Design the rotating top of an outrunner motor on a spraying drone. It joins the magnet ring to shaft and propeller. Heights are below the propeller's seat, which is the part's top.

- Shaft: 12.04 mm seat for a press fit, with a 16 mm head resting on the top face.
- Upper bearing: inner ring 15.8 mm across, its face 9 mm down. Touch only that ring.
- Steel magnet ring: 92.5 mm bore, 96 mm outside, upper end 5 mm down. It is glued and must run true, as the air gap is 0.5 mm. The magnets inside it reach up to 9 mm down.
- Windings: they reach up to 7 mm down, between radii of 33.5 and 40.5 mm, and need cooling air.
- Propeller: four M3 screws on a 24 mm circle.

Peak torque is 5.5 N m, lift 100 N and top speed 4,400 rpm. It works in spray and dust. We build 8,000 a year.

The 0.5 mm air gap decides the process. Shaft bore and ring spigot must be concentric, so both are turned in one chucking from 6061-T6; milling follows, then anodising with the bore masked.

The spigot is 92.4 mm across, 0.1 mm under the ring for the adhesive, and a 96 mm shoulder sets the ring's height. The central boss is 34 mm wide at the top and gives the M3 threads 8 mm of length. A 15.6 mm nose reaches 1 mm lower and meets only the bearing's inner ring.

The underside is recessed to 5 mm below the top, which leaves 2 mm over the windings. The web above is 2.5 mm thick. Six vents cut through it let air past the copper and leave spokes 8 mm wide. At peak torque each spoke, taken as a 19 mm cantilever, sees 5.5 N m / 40 mm / 6 = 23 N at its outer end, about 16 MPa.

The part in CadQuery (millimetres):

```python
"""Motor bell. z points up, and the propeller's seat lies at z = 52. With ring and magnets in place it is balanced to G6.3 by spot drilling its rim"""

import cadquery as cq

LEAD_IN = 0.5
POD_TOP = 21
BEARING_BORE = 12
BASE_TOP = POD_TOP + 22
RING_D = 96
RING_BORE = 92.5
RING_TOP = 47
BELL_LOW, BELL_WEB, BELL_TOP, BELL_BOSS, BELL_RIM = 44, 49.5, 52, 34, 3
VENTS, VENT_IN, VENT_OUT, VENT_SPOKE = 6, 21, 40, 8
INNER_RING_D = 15.6
HUB_PCD = 24


def turned(profile):
    """Revolves a profile of (radius, z) about z."""
    return cq.Workplane("XZ").polyline(profile).close().revolve(360, (0, 0, 0), (0, 1, 0))


SPIGOT_R = (RING_BORE - 0.1) / 2  # room for the retaining compound
BELL_UNDERSIDE = [(INNER_RING_D / 2, BASE_TOP), (INNER_RING_D / 2, BELL_LOW), (SPIGOT_R - LEAD_IN, BELL_LOW),
                  (SPIGOT_R, BELL_LOW + LEAD_IN), (SPIGOT_R, RING_TOP), (RING_D / 2, RING_TOP)]
BELL_TOPSIDE = [(RING_D / 2, BELL_WEB - 1.5), (RING_D / 2 - 3, BELL_WEB), (BELL_BOSS / 2 + 2.5, BELL_WEB), (BELL_BOSS / 2, BELL_TOP)]


def bell_blank():
    return turned([(BEARING_BORE / 2, BASE_TOP), *BELL_UNDERSIDE, *BELL_TOPSIDE, (BEARING_BORE / 2 + LEAD_IN, BELL_TOP), (BEARING_BORE / 2, BELL_TOP - LEAD_IN)])


# room for the windings
windings = (
    cq.Workplane("XY", origin=(0, 0, BELL_LOW))
    .circle(RING_BORE / 2 - BELL_RIM)
    .circle(BELL_BOSS / 2)
    .extrude(RING_TOP - BELL_LOW)
)

spokes = (
    cq.Workplane("XY", origin=(0, 0, RING_TOP))
    .polarArray(VENT_OUT * 0.75, 0, 360, VENTS)
    .rect(VENT_OUT, VENT_SPOKE)
    .extrude(BELL_TOP - RING_TOP)
)
vents = (
    cq.Workplane("XY", origin=(0, 0, RING_TOP))
    .circle(VENT_OUT)
    .circle(VENT_IN)
    .extrude(BELL_TOP - RING_TOP)
    .cut(spokes)
    .edges("|Z")
    .fillet(3.5)
)

bell = (
    bell_blank()
    .cut(windings)
    .cut(vents)
    .faces(">Z")
    .workplane(origin=(0, 0, 0))
    .polarArray(HUB_PCD / 2, 45, 360, 4)
    .hole(3)  # M3, tapped through
)

result = bell
```
